In the underside of a drone's left wing is an opening for the elevon servo. Your part surrounds it from inside and carries the removable cover that the servo is mounted on.

Measure x forward from the trailing edge, y from the fuselage centreline.

- The opening is 66 × 68 mm (x, y), centred at (141, 280), in a gently curved ABS skin 0.9 mm thick.
- The cover is 65 × 67 mm and 1.1 mm thick, and must lie flush. Its four screws, 2.2 mm tapping, are at x = 141 ± 28 and y = 280 ± 29.
- The servo goes in with the cover. It takes about 45 × 45 mm in plan, near the middle.
- ABS ribs face the bay at y = 240 and y = 325.

The pushrod pulls with up to about 90 N if the servo stalls at the end of its travel, and grass knocks the cover. The cover comes off for service. 200 a year.

The skin alone would flex under a 90 N rod, so the load has to reach the two ribs. I make the frame span the whole bay, 84.8 mm, and glue it to both ribs and to the skin.

It follows the skin's curve and has screw bosses on it, which sintered PA12 gives without a tool. The floor is 1.2 mm thick. Round its edge stands a rim 5.5 mm high and 1.2 mm thick, which stiffens the frame and gives the ribs a face to glue to.

The frame's opening is 60 × 62 mm. That leaves a 3 mm lip inside the skin's edge for the cover to rest on, and the servo passes with room to spare. The lip lies 1.1 mm deep: 0.9 mm of skin and 0.2 mm for the glue. The cover is just as thick, so it comes flush. At each corner the lip widens to carry a 6 mm boss with a 1.75 mm pilot hole for the tapping screw.

The part in CadQuery (millimetres):

```python
"""Left servo frame."""

import math
import cadquery as cq

GLUE = 0.1  # bond line
TAPPING_PILOT = 1.75
BODY_R = 60
ROOT_Y, ROOT_CHORD, TIP_Y, TIP_CHORD = 60, 475, 449, 167
SECTION = [  # per cent of the chord: place, root upper and lower, tip upper and lower
    (0, 0, 0, 0, 0), (1, 2.0, -1.2, 1.5, -1.3), (3, 3.6, -1.8, 2.7, -2.1), (7, 5.4, -2.3, 4.0, -2.9),
    (14, 6.9, -2.8, 5.2, -3.5), (25, 7.8, -3.1, 5.9, -4.0), (40, 7.4, -3.3, 5.7, -4.1), (55, 5.8, -3.3, 4.7, -3.9),
    (70, 3.7, -2.5, 3.2, -3.1), (85, 1.6, -1.5, 1.7, -1.8), (100, 0.21, -0.21, 0.6, -0.6)]
UPPER, LOWER = 1, -1
CORE = 1.1
RIB = 2
SERVO_RIB_Y = 238
OUTER_RIB_Y = 325
BAY_CENTRE = (141, 280)
BAY = (66, 68)
BAY_CORNER = 5
BAY_LIP = 3
BAY_FLANGE = 6
BAY_SCREW_INSET = 5
BAY_WALL, BAY_RIM = 1.2, 5.5


def crossing(edge, x):
    """Where along an edge (0 to 1) its X has that value."""
    low, high = 0.0, 1.0
    rising = edge.endPoint().x > edge.startPoint().x
    for _ in range(24):
        middle = (low + high) / 2
        low, high = (middle, high) if (edge.positionAt(middle).x < x) == rising else (low, middle)
    return low


KNOTS = [math.sqrt(row[0] + 0.01) for row in SECTION]


def end_sections(side, depth):
    """Points of the root and tip sections, depth under the upper or lower surface."""
    column = 1 if side == UPPER else 2
    root = [cq.Vector(ROOT_CHORD * (1 - row[0] / 100), ROOT_Y, ROOT_CHORD * row[column] / 100) for row in SECTION]
    tip = [cq.Vector(TIP_CHORD * (1 - row[0] / 100), TIP_Y, TIP_CHORD * row[column + 2] / 100) for row in SECTION]
    sections = []
    for points in (root, tip):
        curve, moved = cq.Edge.makeSpline(points, parameters=KNOTS), []
        for point, knot, a, b in zip(points, KNOTS, root, tip):
            inward = cq.Vector(0, -side, 0).cross(curve.tangentAt(knot, mode="parameter"))
            moved.append(point + inward * (depth * math.hypot(1, inward.dot(b - a) / (TIP_Y - ROOT_Y))))
        moved[0], moved[-1] = cq.Vector(moved[0].x, moved[0].y, side * GLUE), cq.Vector(0, moved[-1].y, moved[-1].z)
        sections.append(moved)
    return sections


def surface(y, side, depth=0):
    """The section's upper or lower line at y, from the leading to the trailing edge."""
    share = (y - ROOT_Y) / (TIP_Y - ROOT_Y)
    return cq.Edge.makeSpline([a + (b - a) * share for a, b in zip(*end_sections(side, depth))], parameters=KNOTS)


def height(x, y, side, depth=CORE):
    line = surface(y, side, depth)
    return line.positionAt(crossing(line, x)).z


def layer(side, outer, inner, y0, y1):
    """The solid between two depths under one surface."""
    sections = []
    for y in (y0, y1):
        a, b = surface(y, side, outer), surface(y, side, inner)
        sections.append(cq.Wire.assembleEdges([
            a, cq.Edge.makeLine(a.endPoint(), b.endPoint()),
            b, cq.Edge.makeLine(b.startPoint(), a.startPoint())]))
    return cq.Solid.makeLoft(sections, True)


BAY_SCREWS = [(BAY_CENTRE[0] + i * (BAY[0] / 2 - BAY_SCREW_INSET), BAY_CENTRE[1] + k * (BAY[1] / 2 - BAY_SCREW_INSET)) for i in (1, -1) for k in (1, -1)]


def bay_layer(outer, inner):
    return cq.Workplane(obj=layer(LOWER, outer, inner, BAY_CENTRE[1] - BAY[1], BAY_CENTRE[1] + BAY[1]))


def rounded_block(centre, length, width, corner):
    return (
        cq.Workplane("XY")
        .moveTo(*centre)
        .rect(length, width)
        .extrude(-BODY_R)
        .edges("|Z")
        .fillet(corner)
    )


def make_left_servo_frame():
    """Bonded inside the lower skin, and by its rim to both ribs, between which it bridges; its lip carries the cover."""
    inboard_y, outboard_y = SERVO_RIB_Y + RIB + GLUE, OUTER_RIB_Y - GLUE
    centre, size = (BAY_CENTRE[0], (inboard_y + outboard_y) / 2), (BAY[0] + 2 * BAY_FLANGE, outboard_y - inboard_y)
    pocket = rounded_block(
        centre, size[0] - 2 * BAY_WALL, size[1] - 2 * BAY_WALL, BAY_CORNER - BAY_WALL
    ).intersect(bay_layer(CORE + BAY_WALL, CORE + BAY_RIM + 1))
    frame = (
        rounded_block(centre, *size, BAY_CORNER)
        .cut(rounded_block(BAY_CENTRE, BAY[0] - 2 * BAY_LIP, BAY[1] - 2 * BAY_LIP, BAY_CORNER))
        .union(cq.Workplane("XY").pushPoints(BAY_SCREWS).circle(4).extrude(-BODY_R))
        .intersect(bay_layer(CORE, CORE + BAY_RIM))
        .cut(pocket)
    )
    for x, y in BAY_SCREWS:
        seat = cq.Workplane("XY", origin=(x, y, height(x, y, LOWER) + 0.6))
        frame = frame.union(seat.circle(3).extrude(5.5))
        frame = frame.cut(seat.circle(TAPPING_PILOT / 2).extrude(7, both=True))
    return frame


result = make_left_servo_frame()
```
